- In a robot's elbow, a cable bundle bends over the back of a turning reducer and into its hollow axis. This part stands still and keeps the cables off the turning face.
- It sits on a ledge in the lower arm: 176 mm outside and 156 mm inside diameter, round the elbow axis. Heights count from the ledge.
- Ledge threads: three M4 on a 166 mm circle, at 30°, 150° and 270°.
- The reducer's turning back lies 2 mm below the ledge.
- A tube flange, 62 mm across, turns with it and reaches 3 mm above the ledge.
- Load: the light side push of a 23 mm bundle. Needed: 1,000 a year.

With 2 mm of air below and cables above, a flat disc is enough. It is DC01 sheet, 2 mm thick, laser cut, tumbled and zinc plated. Tumbling matters because the cables rub on it.

The outside is 175 mm, so it drops into the 176 mm recess with 0.5 mm all round. The hole is 66 mm, which leaves 2 mm round the turning flange. The flange's face then stands 1 mm above the disc, so cables that cross the gap rest on the flange and not on the disc's inner edge.

Three 4.5 mm holes match the ledge. The screws lie near the rim, away from the bundle's bend at the centre.

The model, in build123d:

```python
"""Elbow guard."""

import math
from collections import namedtuple
from build123d import *

Thread = namedtuple("Thread", "pitch clear head key")
METRIC = {3: Thread(0.5, 3.4, 5.5, 2.5), 4: Thread(0.7, 4.5, 7, 3), 5: Thread(0.8, 5.5, 8.5, 4), 6: Thread(1, 6.6, 10, 5),
          8: Thread(1.25, 9, 13, 6), 10: Thread(1.5, 11, 16, 8), 12: Thread(1.75, 13.5, 18, 10), 16: Thread(2, 17.5, 24, 14)}
Bolts = namedtuple("Bolts", "size circle angles")


def spaced(count, start=0):
    return [start + k * 360 / count for k in range(count)]


def polar(radius, angle):
    return radius * math.cos(math.radians(angle)), radius * math.sin(math.radians(angle))


def ring(face, bolts):
    return [face * Pos(*polar(bolts.circle / 2, a)) for a in bolts.angles]


Reducer = namedtuple("Reducer", "flange thick body back front output face case_bolts output_bolts dowels", defaults=[None])
Dowels = namedtuple("Dowels", "size circle angles length pressed")
CRANK_GAPS = [a + b for a in (60, 180, 300) for b in (-22, 0, 22)]  # carrier screws stand between the three cranks
ELBOW_UNIT = Reducer(190, 12, 156, 26, 21, 146, 26, Bolts(8, 173, spaced(12, 15)), Bolts(8, 124, CRANK_GAPS), Dowels(6, 124, (71, 289), 24, 10))
ELBOW_BORE = 37
Ring = namedtuple("Ring", "bore d width")  # bearings and seals
ELBOW_TUBE_SEAL = Ring(35, 42, 4)
CAP_OPENING = 176
GUARD_T = 2
GUARD_BOLTS = Bolts(4, 166, spaced(3, 30))
Tube = namedtuple("Tube", "d bore length flange bolts pilot seal land", defaults=[None] * 3)  # lines a hollow axis; z = 0 is the back of its flange; land: where the seal runs
ELBOW_TUBE = Tube(ELBOW_TUBE_SEAL.bore, 30, 88, 62, Bolts(4, 50, spaced(3)), ELBOW_BORE, ELBOW_TUBE_SEAL, ELBOW_UNIT.back + ELBOW_UNIT.face)


def round_holes(points, d):
    """Holes into the sketch in hand."""
    with Locations(*points):
        Circle(d / 2, mode=Mode.SUBTRACT)


def elbow_guard_outline():
    with BuildSketch() as flat:
        Circle(CAP_OPENING / 2 - 0.5)
        round_holes([(0, 0)], ELBOW_TUBE.flange + 4)
        round_holes(ring(Location(), GUARD_BOLTS), METRIC[GUARD_BOLTS.size].clear)
    return flat.sketch


with BuildPart() as guard:
    extrude(elbow_guard_outline(), amount=GUARD_T)

result = guard.part
```
